- Stiffens one side flange of a battery cabinet's floor pan, and holds the threads for the side panel's skirt and the shipping brackets.
- Datum: y from the door's front, z from the floor.
- The flange is 2 mm sheet, upright, from y 46 to 858. Its lower edge is at z 76; its inside bend radius begins at z 91. This part is welded to the flange's inner face.
- Screws come through it at z 83: M4 at y 179.5, 457.5 and 735.5; M5 at y 242.5, 367.5, 547.5 and 672.5.
- A foot's reinforcing plate, y 395 to 445 and z 87 to 93, is welded to this part's inner face.
- Castor pads and foot bosses leave 4.8 mm of room inside the flange.
- A bulkhead at y 752 brings down about 350 N a side. The cabinet stands on castors at y 107 and 815, or on feet at y 420.
- Dry rooms, 0 to 40 °C.
- 1,200 a year, for left and right.

The flange needs both stiffness and thread, and a plain flat bar gives both. I saw it from bright S235 flat, 15 x 4 mm, and drill and tap it in a jig. It is welded in bare and zinc-plated with the finished frame: welding over zinc gives off harmful fume, makes porous welds and burns the plating away.

On the feet, the bulkhead's load acts 752 - 420 = 332 mm behind the support: 350 x 332 = 116 Nm a side, shared with the rest of the pan. The bar brings the flange from 2 to 6 mm thick. A 5 mm bar would not fit the 4.8 mm of room.

At 15 mm high it runs from the flange's lower edge up to the start of the bend, so it lies flat. It is 708 mm long, from y 150 to the flange's rear end, and so takes in all seven screws, the foot and the bulkhead.

An M5 thread has 4 / 0.8 = 5 turns here, against 2.5 in the flange alone. All holes are tapped right through, so one piece fits either side.

The part in OpenSCAD (millimetres):

```openscad
// Side bar. Flat bar inside each flange of the base: it carries the bulkhead's load to the castors, and is tapped for the skirt and the shipping brackets.

$fn = 96;

BODY_FRONT = 35;
BODY_REAR = 880;
BODY_MID = (BODY_FRONT + BODY_REAR) / 2;
BASE_FLANGE_Z = 76;
BASE_FLANGE_YS = [46, 858];
SIDE_BAR_T = 4;
SIDE_BAR_H = 15;
SIDE_BAR_YS = [150, BASE_FLANGE_YS[1]];
SKIRT_SCREW_Z = 83;
EDGE_SCREW_PITCH = 278;
EDGE_SCREW_YS = [for (k = [-1, 0, 1]) BODY_MID + k * EDGE_SCREW_PITCH];
PALLET_HOLE_YS = [for (d = [-215, -90, 90, 215]) BODY_MID + d];
eps = 0.01;

// place along the skirt, thread
SIDE_BAR_TAPS = [
    for (y = EDGE_SCREW_YS) [y, 4],
    for (y = PALLET_HOLE_YS) [y, 5]
];

module block(xs, ys, zs) {
    translate([xs[0], ys[0], zs[0]])
        cube([xs[1] - xs[0], ys[1] - ys[0], zs[1] - zs[0]]);
}

// Hole that opens on the right at point and runs to the left.
module hole(point, d, depth = 8) {
    translate(point)
        rotate([0, 90, 0])
            translate([0, 0, -depth])
                cylinder(d = d, h = depth + eps);
}

difference() {
    block([-SIDE_BAR_T / 2, SIDE_BAR_T / 2], SIDE_BAR_YS, [BASE_FLANGE_Z, BASE_FLANGE_Z + SIDE_BAR_H]);
    for (tap = SIDE_BAR_TAPS)
        hole([SIDE_BAR_T / 2, tap[0], SKIRT_SCREW_Z], tap[1]);
}
```
